- A front that closes one of four storage rooms in a bed's side. It is hinged at its lower edge and has no handle.
- Datum: the upper front edge of the storage floor, 23 mm above the bedroom floor.
- The storage top's front edge is 252 mm above the datum and is the stop when shut. The side rail's underside is 307 mm above; fingers must get in between and grip the flap.
- Fronts repeat every 503.5 mm.
- Two bought sprung hinges, 335 mm apart: 35 mm cup needing a 12 mm bore, two screws 48 mm apart and 6 mm further from the edge. With the cup 5 mm from the flap's edge, the flap hangs 11 mm below the datum. They open to 95 degrees.
- Open, it should come to rest on the bedroom floor.
- At most 15 N at the top edge to lift it.
- Floors are wiped wet. 20,000 a year.

The height settles both the grip and the stop. At 288 mm the flap hangs 11 mm below the datum and ends 277 mm above it. That is 25 mm above the storage top, for fingertips, and 30 mm below the rail. Opened to 93 degrees, its top edge reaches the floor just before the hinges run out of travel.

The width of 500 mm leaves 3.5 mm between neighbours. In 18 mm faced particleboard it weighs 1.8 kg, so lifting it from level takes half of that, about 9 N.

The core is cut to 498 x 286 mm for a 1 mm band on all four edges, which also keeps floor water out.

Each cup bore is 35 mm across and 12 mm deep. It leaves 6 mm to the visible face, and 4 mm of board plus the band at the lower edge. Four pilots, 14.5 mm deep, take the hinge screws. Left and right are symmetric, so one flap fits all four places.

CAD program (CadQuery, mm):

```python
"""Flap, drawn without its bands.

The origin is the middle of the inner face, which the hinges are bored into. y points up the shut flap and z into the bed.
The brief's datum, the storage floor's upper front edge, is level with y = -133.
"""

import cadquery as cq

BOARD, BAND = 18, 1  # a board is cut smaller by the band on each edge that shows
PILOT_IN_FACE = 14.5
SMALL_PILOT = 2.5
FLAP_W = 500
FLAP_H = 288
HINGE_PITCH = 335
CUP_D, CUP_DEPTH, CUP_SET = 35, 12, 22.5
CUP_SCREW_PITCH = 48
CUP_SCREW_SET = 6


def both(*sizes, about=0):
    return sorted({about + side * size for size in sizes for side in (-1, 1)})


CUP_Y = CUP_SET - FLAP_H / 2
CUP_SCREW_X = both(*both(CUP_SCREW_PITCH / 2, about=HINGE_PITCH / 2))

flap = (
    cq.Workplane("XY")
    .rect(FLAP_W - 2 * BAND, FLAP_H - 2 * BAND)
    .extrude(-BOARD)
    .pushPoints([(x, CUP_Y) for x in both(HINGE_PITCH / 2)])
    .hole(CUP_D, CUP_DEPTH)
    .pushPoints([(x, CUP_Y + CUP_SCREW_SET) for x in CUP_SCREW_X])
    .hole(SMALL_PILOT, PILOT_IN_FACE)
)

result = flap
```
